- Job: the friction track that locks a crane boom's tilt. It is fixed to the boom's side and passes between two brake pads on the fork.
- Datum: the tilt axis.
- Boom side: flat from 34 mm below the axis to 16 mm above it, and running well past the track at both ends.
- The fork's cheek is 12 mm from the boom's side, and the outer pad takes 8 mm of that.
- Pads: 22 mm wide, drawn together by an 8 mm stud 138 mm below the axis.
- The fork's base is 162 mm below the axis.
- Travel: 60 degrees nose up, 49 degrees nose down.
- Torque to hold: up to 170 Nm.
- Outdoor use; the rubbing faces can't be painted.
- 150 a year.

Bare rubbing faces outdoors call for stainless steel, and a flat profile like this is best laser cut. Sheet of 4 mm fills the space that the outer pad leaves.

The track is a half ring round the tilt axis, 44 mm wide, with a mean radius of 138 mm to match the stud. Its outer edge at 160 mm passes 2 mm above the fork's base. A 9 mm slot lets the 8 mm stud through. It runs 62 degrees each way, so at full lift the stud is still about 5 mm from its end and the slot never acts as the stop.

Both ends of the half ring come up onto the boom's flat side, one ahead of the axis and one behind. Each takes two 5 mm rivets. The pads grip the track at one place, 138 mm from the axis, where 170 Nm makes a push of about 1230 N. The rivets carry both that push, about 310 N each, and its moment about their middle, about 300 N each. At full lift the two nearly line up on one rivet and put roughly 590 N on it, which a 5 mm stainless blind rivet takes several times over.

CAD program (CadQuery, mm):

```python
"""Brake arc."""

import math

import cadquery as cq

SIDES = (-1, 1)
TILT_STOP = 60
ARC_R, ARC_W, ARC_T, ARC_SLOT, ARC_OVERRUN = 138, 44, 4, 9, 2
RIVET_D, ARC_RIVETS = 5, [(side * ARC_R, z) for side in SIDES for z in (-18, 6)]


def arc_slot(half_angle, width):
    """A round-ended slot along the arc, reaching half_angle to each side of its lowest point."""
    s, c = math.sin(math.radians(half_angle)), math.cos(math.radians(half_angle))
    outer, inner = ARC_R + width / 2, ARC_R - width / 2
    tip_x, tip_y = ARC_R * s + width / 2 * c, -ARC_R * c + width / 2 * s
    return (
        cq.Workplane("XY")
        .moveTo(-outer * s, -outer * c)
        .threePointArc((0, -outer), (outer * s, -outer * c))
        .threePointArc((tip_x, tip_y), (inner * s, -inner * c))
        .threePointArc((0, -inner), (-inner * s, -inner * c))
        .threePointArc((-tip_x, tip_y), (-outer * s, -outer * c))
        .close()
        .extrude(ARC_T)
    )


overrun = TILT_STOP + ARC_OVERRUN  # the slot's ends stay clear of the knob's stud
band = arc_slot(90, ARC_W)
slot = arc_slot(overrun, ARC_SLOT)

result = (
    band.cut(slot)
    .faces(">Z")
    .workplane(origin=(0, 0, 0))
    .pushPoints(ARC_RIVETS)
    .hole(RIVET_D + 0.1)
)
```
